Design the frame inside a cleaning robot's docking station; 3,000 a year, indoors, near water. Datum: floor, middle of the frame's front plane; y to the rear.

Front plane (x, z):
- cover spacers, M4: (±130, 160), (±130, 380), (±60, 250)
- charger, M4: (±85, 310), (±85, 380)
- circuit board, on standoffs for 4.2 mm holes: (±45, 315), (±45, 375)
- two props behind: (±60, 155), (±60, 250)
- hoses pass at (±105, 250), leads at x −25 to 25, z 270

Base, underside at z 17 (x, y):
- feet, 3.5 mm tapping screws from above: (±125, 21), (±125, 129)
- props: (±60, 23), (±60, 131)
- pump: (105 ± 27, 54); valve: (−105 ± 17, 63)

Rear plane, y 152 (x, z):
- mains inlet 27.4 × 19.8: (0, 110)
- 21 mm unions: (±105, 39)
- cabinet, M4: (±135, 45), (±135, 125)
- earth stud: (30, 70)

The robot pushes at z 188 with up to 114 N.

Everything mounts on three planes, so one sheet with two bends does it: a U with a tall front and a low back. Laser cutting puts the holes in the flat blank and needs no tool of its own; those for the clinch nuts, standoffs and earth stud need a close tolerance. Galvanised steel, 2 mm thick, stands the damp and gives the earth stud a metal frame to connect to.

The frame is 296 mm wide, which leaves 13 mm or more outside the outermost screws. The front is 390 mm high over the bend and the back 122 mm. The inner bend radius is 2 mm.

Three windows in the front, from z 40 to 280, let hoses through at the sides and leads in the middle. They leave 124 mm of sheet. At their lower edge the robot's push alone would give 114 × 148 / 83 mm³ = about 200 MPa, too much for this steel, so the props have to carry it.

Where screws end in the sheet it has holes for clinch nuts, because 2 mm is too thin to tap for M4.

CAD program (FreeCAD, mm):

```python
"""Station frame. The origin lies on the floor, 281 mm ahead of the frame's front plane; y points to the rear."""

import math
import FreeCAD as App
import Part
from FreeCAD import Vector

WALL = 3  # large mouldings
CLINCH_M4 = 5.4
SHEET = 2  # frame sheet
BEND_R = SHEET  # every bend's inner radius is its sheet's thickness
CLEAR_M4 = 4.5


def both(*points):
    """Each point and its mirror image across the robot's middle."""
    return [(side * p[0], *p[1:]) for p in points for side in (-1, 1)]


def around(centre, *offsets):
    """Points at these offsets from a centre."""
    return [(centre[0] + u, centre[1] + v) for u, v in offsets]


def grid(centre, du, dv):
    """The four corners of a hole pattern."""
    return around(centre, *[(i * du / 2, j * dv / 2) for i in (-1, 1) for j in (-1, 1)])


DOCK_Z = 250
PORT_X = 105
STATION_BACK = 436
STATION_FRAME_Y, STATION_FRAME_Z = 281, 17
STATION_POSTS = both((130, 160), (130, 380))
BRACE_X = 60
BRACE_SCREW_Z = 155
BRACE_FEET_Y = (304, 412)
DOCK_POSTS, BRACE_FEET = both((BRACE_X, DOCK_Z)), both(*[(BRACE_X, y) for y in BRACE_FEET_Y])
STATION_FEET = both((125, 302), (125, 410))
STATION_BACK_SCREWS = both((135, 45), (135, 125))
VALVE_SCREWS = [(-17, 0), (17, 0)]
STATION_BOARD = (100, 70)
STATION_BOARD_HOLES = grid((0, 0), STATION_BOARD[0] - 10, STATION_BOARD[1] - 10)
CHARGER_AT, CHARGER_SCREWS = (0, 345), grid((0, 0), 170, 70)
STATION_PUMP, STATION_VALVE = (PORT_X, 335), (-PORT_X, 344)
DRAIN_PUMP_SCREWS = [(-27, 0), (27, 0)]
MAINS_AT, EARTH_AT, UNIONS = (0, 110), (30, 70), both((PORT_X, 39))  # the mains enter well above the water


def spot(axis, point, at):
    """The point in space at (x, z) on a plane square to y, or at (x, y) on a plane square to z."""
    u, v = point
    return Vector(u, at, v) if axis == "y" else Vector(u, v, at)


def window(u0, u1, v0, v1, start, end, axis="z", r=0):
    """A rectangular cutter from start to end, with rounded corners."""
    low = spot(axis, (u0, v0), start)
    size = spot(axis, (u1, v1), end) - low
    box = Part.makeBox(size.x, size.y, size.z, low)
    if r:
        box = box.makeFillet(r, [e for e in box.Edges if abs(e.Length - (end - start)) < 1e-6])
    return box


def holes(points, d, start, end, axis="z"):
    """Cylindrical cutters from start to end."""
    return [Part.makeCylinder(d / 2, end - start, spot(axis, p, start), spot(axis, (0, 0), 1)) for p in points]


def bent_sheet(x0, x1, front_height, back_height):
    """The floor and its two upright flanges, with heights from the floor's underside."""
    hinge = STATION_FRAME_Z + BEND
    front_top, back_top = STATION_FRAME_Z + front_height, STATION_FRAME_Z + back_height

    def line(y0, z0, y1, z1):
        return Part.LineSegment(Vector(x0, y0, z0), Vector(x0, y1, z1)).toShape()

    def bend(y, side, r):
        s = r * math.sqrt(0.5)
        return Part.Arc(Vector(x0, y + side * r, hinge), Vector(x0, y + side * s, hinge - s), Vector(x0, y, hinge - r)).toShape()

    section = Part.Wire([
        line(STATION_FRAME_Y, front_top, STATION_FRAME_Y, hinge),
        bend(front, -1, BEND),
        line(front, STATION_FRAME_Z, rear, STATION_FRAME_Z),
        bend(rear, 1, BEND),
        line(STATION_WALL, hinge, STATION_WALL, back_top),
        line(STATION_WALL, back_top, STATION_WALL - SHEET, back_top),
        line(STATION_WALL - SHEET, back_top, STATION_WALL - SHEET, hinge),
        bend(rear, 1, BEND_R),
        line(rear, top, front, top),
        bend(front, -1, BEND_R),
        line(STATION_FRAME_Y + SHEET, hinge, STATION_FRAME_Y + SHEET, front_top),
        line(STATION_FRAME_Y + SHEET, front_top, STATION_FRAME_Y, front_top),
    ])
    return Part.Face(section).extrude(Vector(x1 - x0, 0, 0))


BEND = BEND_R + SHEET  # from a flange's outer face to where its bend begins
STATION_WALL = STATION_BACK - WALL  # the frame's outer face at the back

front, rear, top = STATION_FRAME_Y + BEND, STATION_WALL - BEND, STATION_FRAME_Z + SHEET
floor, face, back = (STATION_FRAME_Z, top), (STATION_FRAME_Y, front, "y"), (rear, STATION_WALL, "y")

frame = bent_sheet(-148, 148, 390, 122)
# the flanges' upper corners
frame = frame.makeFillet(8, [e for e in frame.Edges if abs(e.Length - SHEET) < 1e-6 and e.CenterOfMass.z > 100])

tools = holes(STATION_FEET, 3.9, *floor)
tools += holes(around(STATION_PUMP, *DRAIN_PUMP_SCREWS) + around(STATION_VALVE, *VALVE_SCREWS) + BRACE_FEET, CLINCH_M4, *floor)
tools += holes(STATION_POSTS + DOCK_POSTS + around(CHARGER_AT, *CHARGER_SCREWS), CLEAR_M4, *face)
tools += holes(both((BRACE_X, BRACE_SCREW_Z)), CLINCH_M4, *face)
tools += holes(around(CHARGER_AT, *STATION_BOARD_HOLES), 4.2, *face)
tools += [window(x0, x1, 40, 280, *face, r=12) for x0, x1 in ((-120, -78), (-44, 44), (78, 120))]
tools.append(window(-42, 42, 300, 414, *floor, r=12))
tools.append(window(MAINS_AT[0] - 27.4 / 2, MAINS_AT[0] + 27.4 / 2, MAINS_AT[1] - 19.8 / 2, MAINS_AT[1] + 19.8 / 2, *back))  # IEC C14
tools += holes(STATION_BACK_SCREWS, CLINCH_M4, *back)
tools += holes([EARTH_AT], 4, *back)
tools += holes(UNIONS, 21.4, *back)  # G1/2

result = frame.cut(tools)
Part.show(result)
```
